An arm turns on a central pivot at about 100 rpm, and the user balances it with household coins. This part holds them: 4 to 8 g in all, 16 to 18 mm across and about 1.5 mm thick, with their middle about 95 mm from the pivot. They must go in and out by hand and stay put at speed.

It plugs into the arm's end face, 85 mm from the pivot. The slot there is 7.6 mm wide, 2.0 mm high and 11 mm deep, centred 2 mm above the arm's underside. Two windows in its roof run from 2 to 8.6 mm in, either side of a 2 mm bar, and it has a floor only under them. A child pushes it in with no more than 30 N.

A tilting panel comes down over the arm's end. Stay under a line that starts 5.9 mm above the arm's underside at the end face and climbs outward at 45°. Plan on 200,000 a year.

At 100 rpm and 96 mm the coins feel 0.096 × 10.5² = 10.6 m/s² outward, more than their weight, so a shallow dish would lose them.

The cup is a boat-shaped bowl, 36 x 21.6 x 8.8 mm, with 1.2 mm walls and the last 0.8 mm under the rim upright. Inside it is 19.2 mm wide. An 18 mm coin settles flat with its lower face 0.8 + 6.8 × √(1 − (9 / 9.6)²) = 3.2 mm below the rim, which leaves room for a second on top.

A solid tongue, 10 mm long, enters the arm. Its crush ribs are 0.12 mm tight and stand 6 mm apart, near the slot's sides, to resist twisting. A shoulder 8.8 mm wide stops it on the end face. The rim, at 5.2 mm, clears the panel.

It is injection moulded in ABS and parted at the rim, with a small tail fin at one end.

CAD program (CadQuery, mm):

```python
"""Cup. Parted at the rim, where the fin is thickest."""

import math
import cadquery as cq

WALL = 1.2
DRAFT = 1
CRUSH = 0.2  # the tongue's blank is so much larger on every side, before it is trimmed to core and ribs
PLUG_CRUSH = 0.12  # over its crush ribs the tongue is so much thicker than its slot is high; it goes home with 20 to 30 N
CRUSH_R = 0.3
CORE_PLAY = 0.1  # between its ribs the tongue is so much smaller than its slot
LEAD_IN = 0.3
ARM_HALF = 85
ARM_T = 4
TONGUE_L = 10  # its tip lies under the closed roof behind the windows
TONGUE_W = 7.6
TONGUE_T = 2
TONGUE_RIBS = 6  # its crush ribs lie so far apart, close to the socket's walls
CUP_X = -96
CUP_L = 36
CUP_W = 21.6
CUP_RIM_Z = 5.2
CUP_DEPTH = 8.8
CUP_SKIRT = 0.8  # upright under the rim: two coins of up to 18 mm lie flat below it, and stay there at speed
CUP_END_R = 3.5
CUP_SHOULDER = (3.5, 8.8, 0.6)  # length, width, underside
CUP_FIN_T = 1.5
CUP_FIN = [(-13.5, 0.6), (-13.5, 5.2), (-15, 10), (-20.2, 5.2), (-19.9, -5.4), (-16.3, -4.6)]
SLOPE = math.tan(math.radians(DRAFT))


def drafted_box(x, y, length, width, root, tip):
    """A rib or block of that size at its tip, which thickens toward its root."""
    more = SLOPE * abs(tip - root)
    return (
        cq.Workplane("XY", origin=(x, y, root))
        .rect(length + 1.2 * more, width + 1.2 * more)
        .workplane(offset=tip - root)
        .rect(length, width)
        .loft(ruled=True)
    )


def plug(plane, width, thick, length, ribs=None):
    """A flat plug for a socket of that section, with two crush ribs on either side and a lead-in."""
    section = (
        cq.Workplane("XY")
        .rect(width - CORE_PLAY, thick - CORE_PLAY)
        .extrude(length)
        .rarray(ribs or width / 2, thick + PLUG_CRUSH - 2 * CRUSH_R, 2, 2)
        .circle(CRUSH_R)
        .extrude(length)
    )
    blade = (
        cq.Workplane("XY")
        .box(width + 2 * CRUSH, thick + 2 * CRUSH, length, centered=(True, True, False))
        .faces(">Z")
        .edges()
        .chamfer(LEAD_IN + CRUSH)
        .intersect(section)
    )
    return cq.Workplane(obj=blade.val().moved(plane.location))


def tongue(root, way):
    """The solid tongue that is pressed into an end of the arm, from x = root along that way, about the arm's half depth."""
    return plug(cq.Plane((root, 0, ARM_T / 2), (0, 1, 0), (way, 0, 0)), TONGUE_W, TONGUE_T, TONGUE_L, TONGUE_RIBS)


def bowl(inset=0.0):
    """The cup's solid form: a lens with round ends, turned about its length and flattened, under an upright skirt."""
    half_w, end = CUP_W / 2, CUP_L / 2 - CUP_END_R
    centre = (end ** 2 + half_w ** 2 - CUP_END_R ** 2 - 2 * half_w * (half_w - CUP_END_R)) / (2 * (half_w - CUP_END_R))  # of the flank's arc, beyond the axis
    out = cq.Vector(centre, end).normalized() * (CUP_END_R - inset)
    half = (
        cq.Workplane("XY")
        .moveTo(0, CUP_L / 2 - inset)
        .radiusArc((out.x, end + out.y), CUP_END_R - inset)
        .threePointArc((half_w - inset, 0), (out.x, -end - out.y))
        .radiusArc((0, inset - CUP_L / 2), CUP_END_R - inset)
        .close()
    )
    lens = half.revolve(180, (0, 0, 0), (0, 1, 0))
    flat = (CUP_DEPTH - CUP_SKIRT - inset) / (half_w - inset)
    hull = lens.val().transformGeometry(cq.Matrix([[1, 0, 0, 0], [0, 1, 0, 0], [0, 0, flat, 0]]))
    skirt = half.toPending().extrude(CUP_SKIRT).mirror("YZ", union=True)
    return cq.Workplane(obj=hull).union(skirt).translate((CUP_X, 0, CUP_RIM_Z - CUP_SKIRT))


# shoulder against the arm's end
shoulder = drafted_box(-ARM_HALF - CUP_SHOULDER[0] / 2, 0, *CUP_SHOULDER[:2], CUP_RIM_Z, CUP_SHOULDER[2])

thin = CUP_FIN_T / 2 - 0.2
fin_section = (
    cq.Workplane("XZ")
    .polyline([
        (CUP_X - thin, -9),
        (CUP_X + thin, -9),
        (CUP_X + CUP_FIN_T / 2, CUP_RIM_Z),
        (CUP_X + thin, 12),
        (CUP_X - thin, 12),
        (CUP_X - CUP_FIN_T / 2, CUP_RIM_Z),
    ])
    .close()
    .extrude(CUP_L)
)
fin = (
    cq.Workplane("YZ", origin=(CUP_X, 0, 0))
    .polyline(CUP_FIN)
    .close()
    .extrude(CUP_FIN_T, both=True)
    .edges("|X")
    .filter(lambda e: abs(e.Center().z - CUP_RIM_Z / 2) > CUP_RIM_Z)
    .fillet(0.9)
    .intersect(fin_section)
)

hollow = bowl(WALL).cut(drafted_box(CUP_X, CUP_FIN[0][0] - 3, CUP_FIN_T, 6, -1, CUP_RIM_Z))

cup = bowl().union(shoulder).union(fin).cut(hollow).union(tongue(-ARM_HALF, 1))

result = cup
```
